Four of these fix a flat cargo plate on top of two round rails under a drone. Datum: the rail's axis.

- The rail is a 20 mm aluminium tube with a thin wall; it can't be drilled here.
- The plate, 3 mm thick, lies with its underside 16 mm above the axis. It has two 3.4 mm holes over the clamp, 16 mm to either side of the axis.
- Only the top of the plate can be reached with a key once the rails are in.
- The clamp must neither slide nor turn on the rail.
- Each carries a quarter of 20 kg, pressing down, and three times that in a hard landing.
- The maker needs 600 a year.

The two plate screws have to do everything, since nothing else can be reached. I make the clamp a block, 44 wide, 32 high and 8 mm thick, with a 20.2 mm bore and a 3 mm slit from the bore out to one side. Both M3 screws pass freely through the upper half and thread into the lower. The one on the slit side closes the slit and grips the rail; the other simply holds the plate down. So the same tightening fixes plate and clamp.

The load presses the plate on to the block, so the screws don't carry the cargo: 147 N at 3 g is nothing for this section. The height puts the top face 16 mm above the axis and leaves 5.9 mm of metal under the bore. The lower corners are rounded to 3 mm. I mill it from 6061-T6, profile, bore and slit in one set-up, and drill the screw holes in a jig.

The part in FreeCAD (millimetres):

```python
"""Cargo clamp. About z; the plate lies on its +y side."""

import FreeCAD as App
import Part
from FreeCAD import Vector

TUBE_FIT = 0.2  # play of the rail in the bore, which the slit takes up
SLIT = 2
PITCH = {2.5: 0.45, 3: 0.5, 4: 0.7, 5: 0.8, 6: 1, 8: 1.25}  # ISO metric coarse
CLEAR = {2.5: 2.9, 3: 3.4, 4: 4.5, 5: 5.5, 6: 6.6, 8: 8.2}


def both(v):
    return (-v, v)


RAIL_D = 20
CARGO_SCREW = 16
CARGO_CLAMP = (8, 44, 32)


def bore(top, d, depth):
    return Part.makeCylinder(d / 2, depth, top, Vector(0, -1, 0))


def tapped(top, m, depth):
    return [bore(top, m, depth), bore(top, m - PITCH[m], depth + 3 * PITCH[m])]


thick, wide, high = CARGO_CLAMP
clamp = Part.makeBox(wide, high, thick, Vector(-wide / 2, -high / 2, 0))
corners = [
    e for e in clamp.Edges
    if abs(e.CenterOfMass.z - thick / 2) < 0.01 and e.CenterOfMass.y < -high / 2 + 0.01
    and e.BoundBox.ZLength > thick / 2
]
clamp = clamp.makeFillet(3, corners)
clamp = clamp.cut(Part.makeCylinder((RAIL_D + TUBE_FIT) / 2, thick))
clamp = clamp.cut(Part.makeBox(wide, SLIT + 1, thick, Vector(0, -(SLIT + 1) / 2, 0)))

for x in both(CARGO_SCREW):
    top = Vector(x, high / 2, thick / 2)
    for hole in [bore(top, CLEAR[3], high / 2)] + tapped(top, 3, high - 5):
        clamp = clamp.cut(hole)

result = clamp.removeSplitter()
Part.show(result)
```
